This cover closes the encoder at the back of a servo motor to IP65; 50,000 a year, at about 100 °C. Coordinates: z = 0 at its rim, z toward the back, shaft axis in the middle.

The bracket's face lies at z = −0.8, with a 1 mm rubber gasket between. The bracket has round seats, 5.4 mm across and 1 mm deep, at (−34.5, 22.5) and its quarter turns, where M3 x 35 screws pass. Screw heads of 7 mm stand at (−23, 35) and its quarter turns, up to z = 2.2, outside the seal. The encoder is 61.3 mm across and its board reaches z = 11.4; the plug needs 8 mm more. M5 heads of 8.5 mm must pass along the corners at (±31.8, ±31.8).

A 5.8 mm cable leaves on −x, at 45° toward the shaft end. It carries a 7.8 mm ring that must catch under a 50 N pull. A sealed hood, 22.4 x 24 mm, covers the exit, centred at z = 10.8. Its 2.2 mm tapping screws sit at z = 6.2, y = ±8, and its towers stop 3.8 mm off the wall.

I mould it in flame-retardant PBT with 30% glass: a box 22.2 mm deep with 2 mm walls. That leaves 8.8 mm behind the encoder's board for the plug.

Hollowed corners let the M5 heads pass. Four notches, open at the rim, go round the bracket's screw heads, so these stay outside the sealed room.

A hollow dowel stands 1.8 mm below the rim at each M3 screw. It enters the bracket's seat, centres the cover and bottoms there, so at normal screw torque the gasket is squeezed to 0.8 mm.

The cable leaves through a window of 10.6 x 8.6 mm, longer along the shaft because the cable slants. The window's edge catches the ring. Two bosses 3.8 mm high meet the hood's towers and limit its seal's squeeze. Their pilot holes go deeper than the wall, so ribs behind keep them closed to water.

Window and bosses share one slide in the mould. The other walls have draft.

CAD program (CadQuery, mm):

```python
"""Encoder cover. Its rim lies on z = 0; the hood's side is -x.

A size that ends in _Z is a station on the motor's axis instead: from the motor's mounting face, with z toward the shaft's tip.
"""

import math
import cadquery as cq

BRACKET_Z = -89
BACK_Z = -112
SIDE = 39.5
COVER_SCREW = (34.5, 22.5)
CAST_DRAFT, CORE_DRAFT, MOULD_DRAFT = 1.5, 3, 1
ROOT_R = 0.5  # in the inside corners of castings and mouldings
CLEAR = {2: 2.2, 2.5: 2.8, 3: 3.4, 4: 4.5}
SLIGHT_DRAFT = 0.5
GASKET_GAP = 0.8
COVER_Z = BRACKET_Z - GASKET_GAP
COVER_L = COVER_Z - BACK_Z
COVER_SIDE, COVER_CHANNEL, COVER_RIDGE_R, COVER_CHANNEL_R = 38.4, 26.4, 3.8, 6.1
COVER_WALL, COVER_EDGE_R, COVER_DRAFT = 2, 1, 0.7
COVER_BOSS_WALL = 2.8  # it leaves the gasket a land beside each dowel
NOTCH_AT, NOTCH_R, NOTCH_Z = (18, 30.8), 3, -95
DOWEL_D = 5.2
DOWEL_DEPTH = 1
HOOD_Z = -100.6
HOOD_SCREW = (4.6, 8)
HOOD_BOSS_D, HOOD_BOSS_H, HOOD_PILOT_D, HOOD_PILOT_L = 4.4, 3.8, 1.75, 6.4
WINDOW_AT, WINDOW_L, WINDOW_W = -2.9, 10.6, 8.6


def turned(point, angle):
    c, s = math.cos(math.radians(angle)), math.sin(math.radians(angle))
    return (point[0] * c - point[1] * s, point[0] * s + point[1] * c)


def around(point, count, start=0):
    return [turned(point, start + 360 * k / count) for k in range(count)]


def both_sides(point):
    return [(point[0], point[1]), (point[0], -point[1])]


def facing_back(points):
    """The points mirrored, in reverse order, so that a figure stays counterclockwise."""
    return [(-x, y, *rest) for x, y, *rest in reversed(points)]


def lean(height, angle):
    return height * math.tan(math.radians(angle))


COVER_SCREWS = around(COVER_SCREW, 4)


def four_corners(corner):
    return [(*turned(point, 90 * k), *point[2:]) for k in range(4) for point in corner]


COVER_OUTLINE = four_corners([(COVER_SIDE, COVER_CHANNEL, COVER_RIDGE_R), (COVER_CHANNEL, COVER_CHANNEL, COVER_CHANNEL_R), (COVER_CHANNEL, COVER_SIDE, COVER_RIDGE_R)])
ROOM = COVER_SIDE - COVER_WALL
ROOM_BOSS = [v - CLEAR[3] / 2 - COVER_BOSS_WALL for v in COVER_SCREW]
ROOM_NOTCH = [v - COVER_WALL for v in NOTCH_AT]
COVER_ROOM = four_corners([(ROOM, ROOM_BOSS[1], 1), (*ROOM_BOSS, 2.5), (ROOM_BOSS[0], COVER_SCREW[1], 1), (COVER_CHANNEL - COVER_WALL, ROOM_NOTCH[1], 2), (*ROOM_NOTCH, 5), (ROOM_NOTCH[0], ROOM, 1)])


def figure(points):
    """A face through the points; a third number rounds that corner."""
    corners = [point[:2] for point in points]
    sketch = cq.Sketch().polygon([*corners, corners[0]])
    for x, y, *radius in points:
        if radius:
            sketch = sketch.reset().vertices(cq.selectors.NearestToPointSelector((x, y, 0))).fillet(radius[0])
    return sketch.reset()


def inset(points, distance):
    """The points of a counterclockwise figure whose sides are moved inward, with the radii to suit."""
    result = []
    for before, point, after in zip(points[-1:] + points[:-1], points, points[1:] + points[:1]):
        corner = cq.Vector(*point[:2])
        arriving = (corner - cq.Vector(*before[:2])).normalized()
        leaving = (cq.Vector(*after[:2]) - corner).normalized()
        turn = arriving.cross(leaving).z
        corner = corner + (leaving - arriving) * (distance / turn)
        result.append((corner.x, corner.y, *[r - math.copysign(distance, turn) for r in point[2:]]))
    return result


def drafted(points, height, angle):
    """The figure raised from z = 0, with its walls leaning inward by that angle."""
    top = figure(inset(points, lean(height, angle))).moved(cq.Location((0, 0, height)))
    return cq.Workplane("XY").placeSketch(figure(points), top).loft(ruled=True)


def rounded_rect(length, width, radius):
    return cq.Sketch().rect(length, width).vertices().fillet(radius).reset()


def hood_seat(offset):
    """The plane that the hood sits on, in the cover's coordinates: it leans with the cover's draft."""
    along = COVER_Z - HOOD_Z
    s, c = math.sin(math.radians(COVER_DRAFT)), math.cos(math.radians(COVER_DRAFT))
    seat = cq.Plane(origin=(lean(along, COVER_DRAFT) - COVER_SIDE, 0, along), xDir=(-s, 0, -c), normal=(-c, 0, s))
    return cq.Workplane(seat).workplane(offset=offset)


def cover_room():
    room = drafted(facing_back(COVER_ROOM), COVER_L - COVER_WALL, COVER_DRAFT)
    return room.faces(">Z").edges().fillet(0.6)


def cover_notch():
    """The room round the head of one of the four rear body screws."""
    x, y = NOTCH_AT
    notch = drafted(facing_back([(x, y, NOTCH_R), (y - 1, y), (y - 1, SIDE + 1), (x, SIDE + 1)]), COVER_Z - NOTCH_Z, MOULD_DRAFT)
    core = (  # cores the ridge out
        cq.Workplane("XY")
        .pushPoints([(-x - 3.6, y + 3)])
        .circle(5.2 / 2)
        .extrude(COVER_L - COVER_WALL, taper=COVER_DRAFT)
        .faces(">Z")
        .edges()
        .fillet(ROOT_R)
    )
    return notch.union(core)


def cover_window():
    return (
        hood_seat(1)
        .center(WINDOW_AT, 0)
        .placeSketch(rounded_rect(WINDOW_L, WINDOW_W, 2))
        .extrude(-COVER_WALL - 1.5, taper=CORE_DRAFT)
    )


def hood_pilots():
    return hood_seat(HOOD_BOSS_H).pushPoints(both_sides(HOOD_SCREW)).circle(HOOD_PILOT_D / 2).extrude(-HOOD_PILOT_L)


def cover_screw_holes():
    return (
        cq.Workplane("XY", origin=(0, 0, COVER_L))
        .pushPoints(facing_back(COVER_SCREWS))
        .circle((CLEAR[3] + 0.25) / 2)
        .extrude(-COVER_L - GASKET_GAP - DOWEL_DEPTH, taper=SLIGHT_DRAFT)
    )


screws = facing_back(COVER_SCREWS)
cover = drafted(COVER_OUTLINE, COVER_L, COVER_DRAFT).faces(">Z").edges().fillet(COVER_EDGE_R)
cover = cover.cut(cover_room())
notch = cover_notch()
for k in range(4):
    cover = cover.cut(notch.rotate((0, 0, 0), (0, 0, 1), 90 * k))

dowels = cq.Workplane("XY").pushPoints(screws).circle(DOWEL_D / 2).extrude(-GASKET_GAP - DOWEL_DEPTH, taper=MOULD_DRAFT)
cover = cover.union(dowels).cut(cover_screw_holes()).cut(cover_window())

hood_bosses = (
    hood_seat(-0.5)
    .pushPoints(both_sides(HOOD_SCREW))
    .circle(HOOD_BOSS_D / 2)
    .extrude(HOOD_BOSS_H + 0.5, taper=CAST_DRAFT)
)
cover = cover.union(hood_bosses)

# ribs behind the hood's screws
rib = rounded_rect(2.4, 3.2, 0.6)
ribs = (
    cq.Workplane("XY", origin=(0, 0, COVER_L - COVER_WALL + 0.5))
    .placeSketch(*[rib.moved(cq.Location((x, y, 0))) for x, y in both_sides((0.4 - ROOM, HOOD_SCREW[1]))])
    .extrude(3 - COVER_L, taper=COVER_DRAFT)
)
cover = cover.union(ribs)
# the upright edges where the ribs meet the wall
cover = cover.edges(cq.selectors.BoxSelector((-ROOM, -10, 10), (0.3 - ROOM, 10, 11.5))).fillet(ROOT_R)
cover = cover.cut(hood_pilots())

result = cover
```
